An action camera sits in an open-fronted tray on a drone's gimbal, with a springy foam pad behind it. The tray is also open at the end nearer the lens. This piece keeps the camera from falling out forward and from sliding out at that end. Measured from the lens axis, the tray offers two M2 threads, 18 mm above and 30 mm below, in the same plane as the camera's front face.

The lens is 22 mm across and stands 8 mm proud of that face. The face ends 16 mm to one side of the axis; on the other side a display begins 22.7 mm away and must stay visible. The camera weighs 75 g and may look straight down during a hard landing, which puts about 5.4 N on this piece besides the pad's push. Users take it off to remove the camera. The need is 3,000 a year.

Everything it touches lies in one plane, so it can be a flat plate, cut by laser from 1.52 mm 5052 aluminium and anodised. That needs no tool at 3,000 a year.

A ring round the lens holds the camera forward and sideways at once. Its bore is 22.3 mm, 0.15 mm clear of the lens all round. Its outside is 29 mm, which stays inside the face's near edge and well short of the display. A bar 7 mm wide runs from the ring to both screws, with 2.4 mm holes, and the corners where it meets the ring are rounded by 2 mm.

If 5.4 N pressed at the middle of the 48 mm between the screws, the moment would be 65 N mm. The two sides of the ring, 3.35 mm wide each, carry that at about 25 MPa, which leaves ample strength for the pad's push. Two screws free the camera.

The model, in OpenSCAD:

```openscad
// Lens clamp. About the lens' axis.

$fn = 96;

LENS_Z = 6;
LENS_D = 22;
ROLL_HOLE = 2.4;
CLAMP_SCREW_Z = 24;
CLAMP_BOSS_D = 6;
LENS_CLAMP_T = 1.52;
LENS_RING_W = 3.5;
SIDES = [1, -1];
FILLET_R = 2;

module outline() {
    // Round the inner corners between the ring and the arms
    offset(r = -FILLET_R) offset(delta = FILLET_R) {
        circle(r = LENS_D / 2 + LENS_RING_W);
        hull()
            for (s = SIDES)
                translate([0, s * CLAMP_SCREW_Z - LENS_Z])
                    circle(d = CLAMP_BOSS_D + 1);
    }
}

module clamp() {
    linear_extrude(height = LENS_CLAMP_T)
        difference() {
            outline();
            circle(r = LENS_D / 2 + 0.15);
            for (s = SIDES)
                translate([0, s * CLAMP_SCREW_Z - LENS_Z])
                    circle(d = ROLL_HOLE);
        }
}

clamp();
```
